Guide the lower end of a cable tube where it comes out of a robot's waist drive, and give the cables a safe way in.

The tube is aluminium, 24 mm outside and 21 inside. It turns up to 165° each way at 180°/s, and its other end is fixed to the turning link. It ends level with the outer face of the encoder's plastic case, which stands still. That face is your datum. The case has a 28 mm bore, 4 mm deep, for your part.

Thirteen cables and air tubes, 2.5 to 5 mm thick, enter here and twist as the tube turns. They must not rub on an edge, least of all on the tube's end. The side load is only the cables' pull. An encoder plug nearby limits you to 45 mm diameter below the face. No lubrication. Quantity: 200 a year.

Slow turning, light load and no grease call for acetal, which runs dry on aluminium. The part is round, so it is turned.

The sleeve is 28.1 mm outside and is pressed into the 28 mm bore. It is 4 mm long, like the bore. A flange 31 mm across and 3 mm thick lies on the case and sets the depth. The tube runs in a bore that is turned to 24.2 mm. The press closes this by about its own 0.1 mm, so 0.1 mm of play is left, which is enough for a slow, light guide. The sleeve's wall is just under 2 mm.

The running bore stops at a lip 0.5 mm below the tube's end. The lip's opening is 20 mm, which the cables fill to 54%. An opening of 21 mm, the same as the tube's inside, would not keep the cables off the cut end: the tube can shift 0.05 mm to a side, where its edge would then stand out past the lip. At 20 mm that edge stays at least 0.45 mm behind the lip. The lip's own upper edge would be sharp too, so it is rounded at 0.4 mm. Its outer mouth is rounded at 2 mm, and the twisting cables bear on this radius. The bush is 7 mm long in all and projects 3 mm from the case.

The part in build123d (millimetres):

```python
"""Waist tube bush. z points up the tube; the outer face of the encoder's case, the datum, is at z = -88.5."""

import math
from types import SimpleNamespace as Sizes
from build123d import *

SHOULDER_OFFSET, SHOULDER_HEIGHT = 12, 320  # from the waist axis and the mounting face
UPPER_ARM, FOREARM, WRIST = 270, 285, 165  # shoulder to elbow, elbow to wrist centre, wrist centre to flange face
WAIST_RANGE = (-165, 165)
ELBOW_RANGE = (-32, 148)
LEAD = 0.5
FIT = 0.03
CUP25 = Sizes(size=25, ratio=100, flange=107, flange_t=10, nose=86, nose_l=36, spigot=67, hub=28, hub_out=6, pcd=96, n=8, m=5, ring=(80, 2),
              output=58, proud=0.5, pilot=20, centre=15, out_pcd=42, out_n=8, out_m=8, out_depth=12, out_ring=(53, 1), bore=10, bore_l=15, end_m=4,
              screw_l=25, out_screw_l=20, rim=7, grams=1390)
CUP20 = Sizes(size=20, ratio=100, flange=93, flange_t=10, nose=72, nose_l=28, spigot=56, hub=26, hub_out=7.5, pcd=82, n=8, m=5, ring=(66, 2),
              output=45, proud=0.5, pilot=14, centre=11, out_pcd=32, out_n=8, out_m=6, out_depth=9, out_ring=(40, 1), bore=10, bore_l=15, end_m=4,
              screw_l=25, out_screw_l=16, rim=7, grams=890)
CUP17 = Sizes(size=17, ratio=100, flange=79, flange_t=8, nose=63, nose_l=29, spigot=48, hub=20, hub_out=8, pcd=71, n=6, m=4, ring=(56, 1.5),
              output=38, proud=0.5, pilot=10, centre=8, out_pcd=27, out_n=6, out_m=5, out_depth=8, out_ring=(34, 1), bore=10, bore_l=15, end_m=4,
              screw_l=20, out_screw_l=12, rim=4.5, grams=620)
CUP14 = Sizes(size=14, ratio=50, flange=73, flange_t=7, nose=56, nose_l=27, spigot=38, hub=18, hub_out=7, pcd=65, n=6, m=4, ring=(53, 1),
              output=32, proud=2, pilot=11, centre=8, out_pcd=23, out_n=6, out_m=4, out_depth=8.5, out_ring=(28.5, 1), bore=8, bore_l=21, end_m=3,
              screw_l=25, out_screw_l=10, rim=5, grams=490)
WAIST = Sizes(size=25, flange=115, flange_t=9, pcd=102, n=12, m=4, body=90, depth=27.5, out_z=21, output=76, out_pcd=57, out_n=12, out_m=4,
              bore=29, shaft=35, in_d=42, in_z=-33.5, in_pcd=35.5, screw_l=25, thread=11, out_screw_l=16, in_screw_l=25, drive_screw_l=20, grams=(980, 420, 200),
              stator=85, stack=13, windings=24, gap_d=63, rotor_bore=51, rim=2.2, torque=1.4, motor_grams=(332, 120),
              can=94, can_flange=6, can_wall=6, can_hole=56, brake=80, brake_pcd=72, brake_grams=(330, 22, 47), tail=29, tail_bore=25, tube=24, tube_wall=1.5, wall=9, lip=0, tails_at=0, earth_at=-12)
ROLL = Sizes(size=17, flange=84, flange_t=7, pcd=74, n=12, m=3, body=64, depth=28.5, out_z=20, output=54, out_pcd=40, out_n=12, out_m=3,
             bore=19, shaft=24, in_d=32, in_z=-35.5, in_pcd=25.5, screw_l=20, thread=12, out_screw_l=12, in_screw_l=20, drive_screw_l=16, grams=(490, 200, 100),
             stator=60, stack=10, windings=19, gap_d=43, rotor_bore=33, rim=1.8, torque=0.5, motor_grams=(138, 54),
             can=68, can_flange=5, can_wall=6, can_hole=36, brake=56, brake_pcd=48, brake_grams=(160, 7, 32), tail=19, tail_bore=15, tube=14, tube_wall=1, wall=6, lip=2.5, tails_at=35, earth_at=18)
FLANGE = Sizes(flange=CUP14.flange, pcd=CUP14.pcd, n=CUP14.n, m=CUP14.m, body=52, depth=3, in_z=-9, drive_screw_l=20,
               stator=50, stack=8, windings=16, gap_d=35, rotor_bore=26, rim=1.5, torque=0.25, motor_grams=(83, 32.5),
               can=58, can_flange=4, can_wall=7, can_hole=21 + FIT, brake=46, brake_pcd=38, brake_grams=(115, 4.5, 19), tail=10, tube=0, tails_at=0, earth_at=-20)
BRAKE_L = 16
ENCODER_L = 9
ENCODER_FLOOR = 4
OUTPUT_PILOT = 2
TUBE_PLAY = 0.2
MOUTH_R = 2
BUSH_WALL = 2
BUSH_FLANGE = (1.5, 3)
BUSH_LIP = (0.5, 0.4)  # how far it reaches in past the tube's inside, and the radius of its upper edge
for drive in (WAIST, ROLL, FLANGE):
    drive.rotor_top = drive.in_z - 2
    drive.rotor_end = drive.rotor_top - drive.stack - 4
    drive.stack_end = drive.rotor_end + 2
    drive.winding_end = drive.stack_end - (drive.windings - drive.stack) / 2
    drive.can_floor = drive.winding_end - 1.5
    drive.can_end = drive.can_floor - drive.can_wall
    drive.brake_end = drive.can_end - BRAKE_L
    drive.encoder_end = drive.brake_end - ENCODER_L
    drive.tail_end = drive.brake_end - 4.5
    drive.lead_r = (drive.gap_d + drive.stator - 3) / 4
    drive.rear = drive.stator + 5
    drive.tails_r = drive.stator / 2 - 3.5
    drive.socket_r = (drive.tail + drive.brake + 1) / 4
FRAME60 = dict(side=60, corner=8, flange_t=7, pilot=50, pilot_l=3, pcd=70, m=5, n=4, shaft=14, shaft_l=30, key=5, hub=28, screw_l=12)
FRAME40 = dict(side=40, corner=4, flange_t=5, pilot=30, pilot_l=2.5, pcd=46, m=4, n=4, shaft=8, shaft_l=25, key=3, hub=20, screw_l=10)
MOTOR400 = Sizes(**FRAME60, watts=400, torque=1.27, length=118, grams=1550)
MOTOR200 = Sizes(**FRAME60, watts=200, torque=0.64, length=95, grams=1150)
MOTOR100 = Sizes(**FRAME40, watts=100, torque=0.32, length=99, grams=600)
HTD3 = Sizes(pitch=3, teeth=44, land=0.38, back=0.8, tooth=[(0.35, 1.15), (0.65, 0.94), (0.88, 0.55), (1, 0)], groove=(2, 1.3, 0.3), neck=38)
HTD5 = Sizes(pitch=5, teeth=26, land=0.57, back=1.15, tooth=[(0.45, 2), (1, 1.7), (1.4, 1.1), (1.55, 0)], groove=(3.2, 2.16, 0.45), neck=35)
for mesh in (HTD3, HTD5):
    mesh.pd = mesh.teeth * mesh.pitch / math.pi
    mesh.od = round(mesh.pd - 2 * mesh.land, 2)
    mesh.root = mesh.od / 2 - mesh.groove[1] + mesh.groove[0] / 2
BEARING_W = 5
TEETH_START = 6.5
TEETH_W = 10
GEAR_KEY = (-8, 10)
BIG_STUB = Sizes(bore=50, od=65, width=7, name=6810, flange=92, pcd=80, gauge_r=40, hole=40, grams=52)
SMALL_STUB = Sizes(bore=30, od=42, width=7, name=6806, flange=74, pcd=63, gauge_r=29, hole=23, grams=26)
CHEEK_T = 8
JOINT_GAP = 2
SHOULDER = Sizes(gear=CUP25, stub=BIG_STUB, motor=MOTOR400, side=-1, barrel=40, face=56, web=10, idle_wall=10, stub_at=90,
                 mesh=HTD5, belt_teeth=78, belt_w=9, motor_x=46, motor_way=-1, plate_t=5, plate_m=4, plate_screw_l=12, socket_at=180)
ELBOW = Sizes(gear=CUP20, stub=BIG_STUB, motor=MOTOR200, side=1, barrel=40, face=56, web=8, idle_wall=16, stub_at=-60,
              mesh=HTD3, belt_teeth=127, belt_w=9, motor_x=13, motor_way=-1, plate_t=5, plate_m=4, plate_screw_l=12, socket_at=90)
PITCH_JOINT = Sizes(gear=CUP17, stub=SMALL_STUB, motor=MOTOR100, side=1, barrel=26, face=48, web=6, idle_wall=10, stub_at=0,
                    mesh=HTD3, belt_teeth=108, belt_w=6, motor_x=96, motor_way=0, plate_t=4, plate_m=3, plate_screw_l=10, socket_at=90)
for fork in (SHOULDER, ELBOW, PITCH_JOINT):
    fork.plate_thread = fork.plate_screw_l - fork.plate_t + 0.5
    fork.inner = fork.barrel + JOINT_GAP
    fork.ledge = fork.inner + CHEEK_T
    fork.output = fork.ledge - fork.gear.nose_l
    fork.rear = fork.ledge + fork.gear.flange_t
    fork.hub = fork.rear + fork.gear.hub_out
    fork.belt = fork.hub + TEETH_START + TEETH_W / 2
    fork.centres = (fork.belt_teeth - fork.mesh.teeth) * fork.mesh.pitch / 2
    fork.motor_at = (fork.motor_x, fork.motor_way * math.sqrt(fork.centres**2 - fork.motor_x**2))
SHOULDER.plate, SHOULDER.plate_screws = [(-60, -33), (32, -33), (32, 50), (-60, 50)], [(-51, -23), (-51, 26), (-22, 41), (22, 41)]
ELBOW.plate, ELBOW.plate_screws = [(-28, -32), (28, -32), (43, -6), (43, 8), (30, 60), (-24, 60), (-43, 8), (-43, -6)], [(-37.5, -1), (37.5, -1), (-16, 51), (21, 51)]
PITCH_JOINT.plate, PITCH_JOINT.plate_screws = [(-40, -27), (33.5, -27), (33.5, 27), (-40, 27)], [(-33, -12), (-33, 12), (27.5, -21), (27.5, 21)]
WAIST.stop = Sizes(at=105, turn=WAIST_RANGE, inner=52.5, outer=68.5, dog=7.5, height=18, foot=(11, 5), screw_l=30, groove=8.5, pad=7, pad_t=10)
ELBOW.stop = Sizes(at=ELBOW.stub_at, turn=ELBOW_RANGE, inner=36, outer=48, dog=40, height=22, screws=(41, 13), thread=8, groove=12.5, pad=22, pad_t=12, window=26)
ROLL.stop = Sizes(at=15, inner=34.5, outer=47, dog=9, height=10, foot=(9.5, 3), screw_l=25, pad_radii=(32.5, 42.5), pad_t=7)
RISER_FOOT_T = 10
RISER_TOP_T = 12
POST_L = 80
RISER_H = RISER_FOOT_T + POST_L + RISER_TOP_T
WAIST_SEAT = 120
NOSE_END = 147
ROLL_OUTPUT = NOSE_END + 1 + OUTPUT_PILOT
ROLL_SEAT = ROLL_OUTPUT - ROLL.out_z
FLANGE_WEB = 13.5
FLANGE_CLOCK = 150
FLANGE.hub = CUP14.rim - CUP14.hub_out
FLANGE.bearings = (FLANGE.in_z + 1, FLANGE.can_floor - BEARING_W)
FLANGE.nose, FLANGE.key = FLANGE.hub + CUP14.bore_l - 0.5, FLANGE.hub + GEAR_KEY[1] / 2 + 0.5


class Round(float):
    """The radius of a square corner of a half section, where a plain number is its chamfer."""


def chamfered(corners):
    """Corners (diameter, z) or (diameter, z, chamfer) of a half section, as points (radius, z)."""
    points, out = [(c[0] / 2, c[1]) for c in corners], []
    for k, (c, p) in enumerate(zip(corners, points)):
        if len(c) == 2:
            out.append(p)
            continue
        for q in (points[k - 1], points[(k + 1) % len(points)]):
            out.append(tuple(a + (b - a) * c[2] / math.dist(p, q) for a, b in zip(p, q)))
    return out


def polygon(points, radius=0):
    with BuildSketch() as sketch:
        with BuildLine():
            Polyline(*points, close=True)
        make_face()
        if radius:
            fillet(sketch.vertices(), radius)
    return sketch.sketch


NOSE_FACE = Plane((-NOSE_END, 0, 0), x_dir=(0, 1, 0), z_dir=(-1, 0, 0))


def tube_bush_section(drive):
    """Pressed into the encoder's case. Its lip hides the tube's end, and the leads enter over its rounded mouth."""
    seat, run, way = drive.tube + 2 * BUSH_WALL + 0.1, drive.tube + TUBE_PLAY, drive.tube - 2 * (drive.tube_wall + BUSH_LIP[0])
    flange, face = drive.tube + 2 * (BUSH_WALL + BUSH_FLANGE[0]), drive.encoder_end
    low, lip, top = face - BUSH_FLANGE[1], face - 0.5, face + ENCODER_FLOOR
    return [(way, low, Round(MOUTH_R)), (flange, low, LEAD), (flange, face), (seat, face), (seat, top, 0.3), (run, top, LEAD), (run, lip), (way, lip, Round(BUSH_LIP[1]))]


FLIP = Rot(180, 0, 0)
BASE = Pos(Z=RISER_H)
SHOULDER.link = Pos(-SHOULDER_OFFSET, 0, RISER_H + SHOULDER_HEIGHT) * Rot(90, 0, 0)
ELBOW.link = SHOULDER.link * Pos(Y=UPPER_ARM)
PITCH_JOINT.link = ELBOW.link * Pos(X=-FOREARM)
WAIST.at = BASE * Pos(Z=WAIST_SEAT)
ROLL.at = ELBOW.link * NOSE_FACE.location * Pos(Z=ROLL_SEAT - NOSE_END)
TOOL = Pos(-SHOULDER_OFFSET - FOREARM, 0, RISER_H + SHOULDER_HEIGHT + UPPER_ARM - WRIST)  # the flange's face
FLANGE_GEAR = TOOL * Pos(Z=FLANGE_WEB)
ADAPTER_AT = FLANGE_GEAR * Pos(Z=CUP14.nose_l + CUP14.flange_t)
FLANGE.at = ADAPTER_AT * Pos(Z=CUP14.rim) * Rot(0, 0, FLANGE_CLOCK) * FLIP
WAIST.heads, ROLL.heads, FLANGE.heads = WAIST.flange_t, ROLL.flange_t, CUP14.rim + CUP14.flange_t
corners = tube_bush_section(WAIST)
side = 1

rounds = [c for c in corners if isinstance(c[-1], Round)]
with BuildSketch() as section:
    add(polygon([(r, side * z) for r, z in chamfered([c[:2] if c in rounds else c for c in corners])]))
    for d, z, radius in rounds:
        fillet(section.vertices().sort_by_distance((d / 2, side * z, 0))[0], radius)
with BuildPart() as body:
    revolve(Plane.XZ * section.sketch, Axis.Z)

result = body.part
```
